Gloved fingers open and close a cryopump's vent valve with this grip, four turns from shut to open. It goes on a bronze spindle of 5.95 mm diameter that stands 21 mm out of a 20 mm hexagon nut when shut; from the spindle's top, a flat 2.5 mm from the axis runs 16 mm down. The turning force is light, the valve is turned only at room temperature, but the grip stays on when the pump is baked at 80 °C, and 300 grips a year are needed.

At 300 a year a mould does not pay, so I turn the knob from black acetal rod. Acetal cuts cleanly and feels smooth through a glove. It serves to about 100 °C, so it also stands the bake.

The grip is 34 mm across and 10 mm thick, with 4 mm rounds on both rims. A hub of 14 mm diameter and 8 mm length carries it clear of the nut, so that fingers fit underneath. The 6 mm bore is 16 mm deep, as long as the flat, and stops 2 mm below the top, which stays closed.

An M4 hole runs in from the rim at half the grip's thickness. Its set screw bears on the flat, so the torque does not depend on friction alone. Put there, the thread has 14 mm of the grip to hold in, where the hub has a wall of only 4 mm.

CAD program (OpenSCAD, mm):

```openscad
// Knob.

$fn = 96;

NEEDLE_D = 6;
KNOB_D = 34;
KNOB_T = 10;
KNOB_ROUND = 4;
KNOB_HUB = 14;
KNOB_HUB_L = 8;
KNOB_SOCKET = 16;
KNOB_SCREW_D = 4;
KNOB_SCREW_Z = KNOB_HUB_L + KNOB_T / 2;
eps = 0.01;

// Disc standing on z = 0, with both rims rounded
module rounded_disc(d, t, r) {
    rotate_extrude()
        hull() {
            square([d / 2 - r, t]);
            for (y = [r, t - r])
                translate([d / 2 - r, y])
                    circle(r);
        }
}

difference() {
    union() {
        translate([0, 0, KNOB_HUB_L])
            rounded_disc(KNOB_D, KNOB_T, KNOB_ROUND);
        cylinder(d = KNOB_HUB, h = KNOB_HUB_L + eps);
    }

    // Needle socket
    translate([0, 0, -eps])
        cylinder(d = NEEDLE_D, h = KNOB_SOCKET + eps);

    // Radial screw hole
    translate([0, 0, KNOB_SCREW_Z])
        rotate([0, 90, 0])
            cylinder(d = KNOB_SCREW_D, h = KNOB_D / 2 + eps);
}
```
